On each side of a quadcopter's nose, an M3 screw passes through a side wall into a metal post whose end lies 4.5 mm inside the wall. A printed plastic eye 4.3 mm thick and 7.8 mm across fills that gap, and this part must carry the screw's 833 N past it. The post's end face is 4.8 mm across outside and 3.2 mm inside. When the screw is out and the body is lifted off with its walls on, the part must not drop out of the eye, whose bore can be shaped to suit. Annual need: 800.

The screw force has to run through metal, so the spacer is exactly 4.5 mm long, 0.2 mm more than the eye, and the plastic is never clamped. Aluminium 6061-T6, turned from bar and anodised, is light and strong enough.

The shank is 5 mm across with a 3.2 mm bore for the screw. Its bevelled tip is 4.6 mm across and bears on the post with 833 / 8.6 = 97 MPa, well below the alloy's yield.

The other end flares at 45 degrees to a 5.8 mm head. Sitting in a countersink in the eye, the head cannot pass inward, and the side wall stops it going outward. It also spreads the force on the wall to about 45 MPa.

The part in build123d (millimetres):

```python
"""Eye spacer."""

from build123d import *

M3_CLEAR = 3.2
POD_GAP = 29  # takes a camera 28 wide, with a 0.5 washer on each side
FRONT_STANDOFF_L = 20
SPACER_D, SPACER_L = 5, (POD_GAP - FRONT_STANDOFF_L) / 2  # in each eye of the canopy, so that the nose screws clamp no plastic
SPACER_HEAD_D, SPACER_EDGE = 5.8, 0.2  # its flared head is captive between eye and side plate


def spacer_profile():
    """The spacer's outside as (radius, z), from its tip to its head."""
    shank, head, land = SPACER_D / 2, SPACER_HEAD_D / 2, SPACER_L - SPACER_EDGE
    return [(shank - SPACER_EDGE, 0), (shank, SPACER_EDGE), (shank, land - (head - shank)), (head, land), (head, SPACER_L)]


with BuildPart() as spacer:
    with BuildSketch(Plane.XZ):
        Polygon((0, 0), *spacer_profile(), (0, SPACER_L), align=None)
    revolve(axis=Axis.Z)
    Hole(M3_CLEAR / 2)

result = spacer.part
```
